We need the last link of a robot's thumb. It is turned directly by a small servo that sits inside its root.

Datum: the turning axis is y, the thumb points along −z, and it grips towards −x.
- The servo is 10 mm wide at the root, with a round head of 8 mm radius about the axis. The link swings from −20° to +45° round it. The servo's worm case reaches x = 10.5, and the thumb's base, which holds the servo, ends at z = 9.5.
- A 4 mm square shaft, 16 mm long, comes out at both sides. On each end sits a steel plate, 8 mm wide and 1.2 mm thick, from z = 4 to −14, which passes the torque on. The plates finish flush at y = ±8.
- A silicone grip pad, 16 × 8 × 2.5 mm, is centred 24 mm from the axis.

The servo's peak of 1.2 N m puts 50 N on the pad. Indoor use, white finish, 120 a year.

The servo fills the middle of the root, so the link becomes a fork with a solid tip. PA12 powder printing makes the slot, the plate pockets and the rounded end in one piece; it is then painted.

The slot is 10.5 mm wide and ends 8.8 mm below the axis, which leaves 0.8 mm round the servo's head. Each cheek is 2.75 mm thick at the axis. The plate pockets take 1.2 mm of that. At the slot's end the cheeks are 14.8 mm wide. Counting only the remaining 1.55 mm, 50 N bends them there with 50 × 15.2 / 113 = 6.7 MPa.

The pockets have 0.15 mm of room round the plates for glue. The way for the shaft is 4.4 mm square, so the plates carry the torque and not the nylon's corners. Below z = −6 the link's sides swell to as much as y = ±8.6, so there the plates lie up to 0.6 mm under the skin instead of flush. To make them flush, the sides must be cut back to y = ±8, which leaves the 1.55 mm counted above whole.

The tip ends 39 mm from the axis, 15 mm past the pad's middle. The pad's seat is sunk, and the silicone stands about 1 mm out.

The part in build123d (millimetres):

```python
"""Thumb tip."""

import math
from bisect import bisect
from itertools import accumulate
from build123d import *

FINGER_W = 16
FINGER_R = 8.8
FINGERTIP = 50
TIP_BEND = 18
THUMB_TIP = 39
PAD, PAD_SEAT, PAD_BACK = (16, 8, 2.5), 5.6, 15  # grip pad; its seat, from a finger's axis and from its tip
SERVO_BODY = (12, 10, 9, 28)
KNUCKLE_SQUARE, KNUCKLE_PLATE = 4, (4, 14, 8, 1.2)  # the square shaft; the plate on it: over and under the shaft, wide, thick
X = Vector(1, 0, 0)
Z = Vector(0, 0, 1)
FRONT = Plane.XZ
PLAN = Plane.XY
CUT = Mode.SUBTRACT


def polar(radius, angle):
    return radius * math.cos(math.radians(angle)), radius * math.sin(math.radians(angle))


def belt(*circles):
    """The face inside a belt that runs anticlockwise round circles (x, y, r); r < 0 is a hollow, r = 0 a corner."""
    runs, edges = [], []
    for (ax, ay, ar), (bx, by, br) in zip(circles, circles[1:] + circles[:1]):
        turn = math.atan2(by - ay, bx - ax) - math.acos(max(-1, min(1, (ar - br) / math.hypot(bx - ax, by - ay))))
        out = Vector(math.cos(turn), math.sin(turn))
        runs.append((Vector(ax, ay) + out * ar, Vector(bx, by) + out * br, Vector(-out.Y, out.X)))
    for (a, b, way), (c, _, _) in zip(runs, runs[1:] + runs[:1]):
        edges += [Edge.make_line(a, b)] if (b - a).length > 1e-4 else []
        edges += [Edge.make_tangent_arc(b, way, c)] if (c - b).length > 1e-4 else []
    return Face(Wire(edges))


def oblong(x0, x1, y0, y1, r=0):
    return belt((x0 + r, y0 + r, r), (x1 - r, y0 + r, r), (x1 - r, y1 - r, r), (x0 + r, y1 - r, r))


def slot(length, width, x=0, y=0):
    return belt((x - (length - width) / 2, y, width / 2), (x + (length - width) / 2, y, width / 2))


def prism(plane, face, start, end):
    return Solid.extrude(plane.offset(start) * face, plane.z_dir * (end - start))


def pad(plane, face, start, end, mode=Mode.ADD):
    """Extrudes an outline between two offsets of a plane."""
    extrude(plane.offset(start) * face, end - start, dir=plane.z_dir, mode=mode)


def round_section(z, x0, x1, y0, y1, n, wall, count):
    """A level outline: n = 2 is an ellipse, 6 nearly a rectangle."""
    size = lambda u, v: (abs(u) ** n + abs(v) ** n) ** (1 / n)
    fine = [((x0 + x1 + (x1 - x0 - 2 * wall) * u / size(u, v)) / 2, (y0 + y1 + (y1 - y0 - 2 * wall) * v / size(u, v)) / 2) for u, v in (polar(1, k / 2) for k in range(721))]
    run = [0, *accumulate(math.dist(a, b) for a, b in zip(fine, fine[1:]))]

    def point(k):
        s = run[-1] * (k % count) / count
        i = min(bisect(run, s) - 1, 719)
        return Vector(*(a + (b - a) * (s - run[i]) / (run[i + 1] - run[i]) for a, b in zip(fine[i], fine[i + 1])), z)

    way, half = lambda k: (point(k + 0.05) - point(k - 0.05)) * 10, count // 2
    return Wire([Edge.make_spline([point(a + k) for k in range(half + 1)], [way(a + 0.003), way(a + half - 0.003)], parameters=list(range(half + 1)), scale=False) for a in (count // 8, count // 8 + half)])


def facet_section(z, wide, y0, y1, flat, bevel_x, bevel_y, side, blend, wall):
    """A level outline with a flat front, back and sides, and two facets at each corner, blended into each other."""
    deep = (y1 - y0) / 2 - wall
    quarter = [Vector(flat - 0.3 * wall, -deep), Vector(bevel_x - 0.8 * wall, 0.7 * wall - bevel_y), Vector(wide - wall, 0.3 * wall - side)]
    corners = [Vector(0, -deep - 0.02), *quarter, *(Vector(p.X, -p.Y) for p in quarter[::-1]), Vector(0, deep + 0.02)]
    near = lambda a, b: a + (b - a).normalized() * (blend ** -3 + (0.36 * (b - a).length) ** -3) ** (-1 / 3)
    poles = [corners[0], *(p for a, b, c in zip(corners, corners[1:], corners[2:]) for p in (near(b, a), b, near(b, c))), corners[-1]]
    knots = [0, 0, 0, *range(len(poles) - 2), *[len(poles) - 3] * 3]
    return Wire([Edge.make_bspline([(k * p.X, (y0 + y1) / 2 + k * p.Y, z) for p in poles], knots, 3) for k in (1, -1)])


def even(rows, count):
    """Rows at even steps, on curves that pass through the given ones and never overshoot them."""
    steps = [math.hypot(b[0] - a[0], max(abs(v - u) for u, v in zip(a[1:4], b[1:4]))) for a, b in zip(rows, rows[1:])]
    rates = [[(v - u) / h for u, v in zip(a, b)] for a, b, h in zip(rows, rows[1:], steps)]
    slopes = [rates[0], *([2 * p * q / (p + q) if p * q > 0 else 0 for p, q in zip(a, b)] for a, b in zip(rates, rates[1:])), rates[-1]]
    for i in range(count):
        s, k = i * sum(steps) / (count - 1), 0
        while k < len(steps) - 1 and s > steps[k]:
            s, k = s - steps[k], k + 1
        t, h = s / steps[k], steps[k]
        yield [(1 + 2 * t) * (1 - t) ** 2 * a + t * (1 - t) ** 2 * h * p + t * t * (3 - 2 * t) * b + t * t * (t - 1) * h * q for a, b, p, q in zip(rows[k], rows[k + 1], slopes[k], slopes[k + 1])]


def sculpt(*runs, wall=0, ends=(0, 0), levels=22, points=32):
    """A smooth body through rising rows of round or faceted sections, with a crease between one run of rows and the next.
    With wall it is the room inside; ends moves its lowest and highest row up."""
    z0, z1 = runs[0][0][0], runs[-1][-1][0]
    lift = lambda z: z + ends[0] + (ends[1] - ends[0]) * (z - z0) / (z1 - z0)
    section = lambda z, *sizes: round_section(lift(z), *sizes, wall, points) if len(sizes) == 5 else facet_section(lift(z), *sizes, wall)
    lofts = [Solid.make_loft([section(*row) for row in even(rows, levels)]) for rows in runs]
    return lofts[0] if len(lofts) == 1 else lofts[0].fuse(*lofts[1:]).solid()


def centred(rows):
    """Rows (z, half width, half depth, n) or (z, half width, front, back, n) in the form that sculpt takes."""
    return [(z, -wide, wide, *((-depth[0], depth[0]) if len(depth) == 1 else depth), n) for z, wide, *depth, n in rows]


FINGER_PAD_SEAT, THUMB_PAD_SEAT = (turn * Location(Plane((-PAD_SEAT, 0, PAD_BACK - length), x_dir=Z, z_dir=-X)) for turn, length in ((Rot(0, TIP_BEND, 0), FINGERTIP), (Location(), THUMB_TIP)))


def pad_pocket():
    return prism(PLAN, slot(PAD[0] + 0.6, PAD[1] + 0.6), 0, 5)


def square(play=0):
    half = (KNUCKLE_SQUARE + play) / 2
    return oblong(-half, half, -half, half)


def knuckle_outline(play=0):
    over, under, wide, _ = KNUCKLE_PLATE
    return oblong(-wide / 2 - play, wide / 2 + play, -under - play, over + play, 2 + play)


def knuckle_seats():
    """In both cheeks of a finger: the pocket for a knuckle plate, and the way for the shaft."""
    for y in (-1, 1):
        pad(FRONT, knuckle_outline(0.15), y * (FINGER_W / 2 - KNUCKLE_PLATE[3]), y * FINGER_W, CUT)
    pad(FRONT, square(0.4), -FINGER_W, FINGER_W, CUT)


CLEVIS = SERVO_BODY[1] / 2 + 0.25


def fingertip_body(length, start, wide):
    rows = [(-length, 2.2, 2.6, 2), (1.5 - length, 4.6, 4.8, 2.2), (5 - length, 6.2, 6.6, 2.5), (-length / 2, 7.6, wide - 0.4, 2.9), (-start, 8.3, wide, 3.4)]
    return sculpt(centred(rows), points=24)


with BuildPart() as tip:
    add(fingertip_body(THUMB_TIP, 6, FINGER_W / 2 + 0.6))
    pad(FRONT, belt((0, 0, FINGER_R), (0, -10, 7)), -FINGER_W / 2, FINGER_W / 2)
    pad(FRONT, oblong(-20, 20, -FINGER_R, 20), -CLEVIS, CLEVIS, CUT)
    knuckle_seats()
    add(THUMB_PAD_SEAT * pad_pocket(), mode=CUT)

result = tip.part
```
